Air leaves a magnetron's fins and must turn a corner into the holes of a cavity wall. A guide forms the top and the slanted outer side of that corner; we need what closes it below.

Datum is the corner between the cavity wall (x = 0) and a plane 0.3 clear of the magnetron's outlet (y = 0), with depth counted down from the guide's top face. The guide's top is 0.91 thick. The inner face of its slanted side lies on x + y = 103.7 and ends at depth 47. The magnetron's housing spans x 24 to 104, its side cheek being 1.5 thick, so a gap of 24 is left open beside the cavity wall and must be shut as well. Fins reach down to depth 43 and the wall's holes to 44.4. Cool air for a transformer passes underneath and must stay separate. The air is warm and carries no load. One per furnace.

With only air to hold back, thin sheet will do: 0.61 stainless 304, laser cut and bent, and spot-welded to the guide.

The floor is a triangle with its underside at depth 47, level with the guide's lower edge. Its upper face is then at 46.4, below both the fins and the lowest holes, so neither is masked. Along the slanted side a lip of 10 turns up and lies flat on the guide's inner face, which gives the welds their overlap.

The gap beside the magnetron is shut by a second flange on the same sheet, which saves a piece. It runs from x 0.3 to 25.5, so it covers the housing's 1.5 cheek, and it rises 45.8. That stops 0.3 under the guide's top, enough to let the two go together without forcing.

To keep the two streams apart, floor and flange run on to x 0.3, the floor's front edge beside the flange to y 0, and the lip to y 1.5 at one end and x 1.5 at the other. A plain triangle that began level with the inside of the flange's bend would stop 1.2 short of the cavity wall and stand 1.5 off the housing, and a lip that ended 8 from each corner would leave a gap of 1.2 by 10 past each end: about 320 mm2 of slits, against 2000 in the wall's holes. A relief slit of 1 at the end of the flange's bend lets the front edge stay flat beside it. That leaves 0.3 of play along the cavity wall, the housing and the guide's top: with the relief slit and the lip's ends about 95 mm2, under 5% of the wall's holes.

The model, in FreeCAD:

```python
"""Air guide floor. Closes the duct under the magnetron's fins, and the gap between yoke and cavity wall. What air passes beneath it cools the transformer. x and y count from the datum corner; z = 0 is the floor's upper face, at depth 46.39, and z points down."""

import math
import FreeCAD as App
import Part
from FreeCAD import Vector

T_WRAP = 0.61
T_SKIN = 0.76
T_FRAME = 0.91
TUBE_X = 47
CAVITY_W = 360
BAY_X = TUBE_X - CAVITY_W / 2 - T_SKIN  # the cavity wall's face toward the electrics
GUIDE_L = 90
ANTENNA_GAP = 26
MAGNETRON_X = BAY_X - GUIDE_L + ANTENNA_GAP
YOKE = 80
YOKE_T = 1.5
AIR_GUIDE_W = 105
AIR_GUIDE_H = 47
AIR_GUIDE_PLAY = 0.3
AIR_FLOOR_LIP = 10
X, Y, Z = Vector(1, 0, 0), Vector(0, 1, 0), Vector(0, 0, 1)


def prism(points, length):
    wire = Part.makePolygon([Vector(u, v, 0) for u, v in points + points[:1]])
    return Part.Face(wire).extrude(Z * length)


def flange(start, end, inward, up, height, t):
    """A square bend of inside radius t and its leg. start and end lie on the outside corner; the sheet runs inward from there and the leg up."""

    def at(u, v):
        return start + inward * u + up * v

    outer = 2 * t - 2 * t * math.sqrt(0.5)
    inner = 2 * t - t * math.sqrt(0.5)
    section = Part.Wire([
        Part.Arc(at(2 * t, 0), at(outer, outer), at(0, 2 * t)).toShape(),
        Part.LineSegment(at(0, 2 * t), at(0, height)).toShape(),
        Part.LineSegment(at(0, height), at(t, height)).toShape(),
        Part.LineSegment(at(t, height), at(t, 2 * t)).toShape(),
        Part.Arc(at(t, 2 * t), at(inner, inner), at(2 * t, t)).toShape(),
        Part.LineSegment(at(2 * t, t), at(2 * t, 0)).toShape(),
    ])
    return Part.Face(section).extrude(end - start)


t, short, slit, inward = T_WRAP, 1.5, 1, Vector(-1, -1, 0).normalize()
w = AIR_GUIDE_W - math.sqrt(2) * T_FRAME
tip = w - 2 * t * math.sqrt(2)
cheek = BAY_X - MAGNETRON_X - YOKE / 2 + YOKE_T  # inner face of the housing's cheek, where the flange ends
down = Vector(0, 0, -1)

# Past the relief slit, the front edge runs on to the housing
floor = prism([
    (AIR_GUIDE_PLAY, 2 * t),
    (cheek + slit, 2 * t),
    (cheek + slit, 0),
    (tip, 0),
    (AIR_GUIDE_PLAY, tip - AIR_GUIDE_PLAY),
], t)
lip = flange(Vector(w - short, short, t), Vector(short, w - short, t), inward, down, AIR_FLOOR_LIP, t)
wall = flange(
    Vector(AIR_GUIDE_PLAY, 0, t),
    Vector(cheek, 0, t),
    Y,
    down,
    AIR_GUIDE_H - T_FRAME - AIR_GUIDE_PLAY,
    t,
)

result = floor.multiFuse([lip, wall]).removeSplitter()
Part.show(result)
```
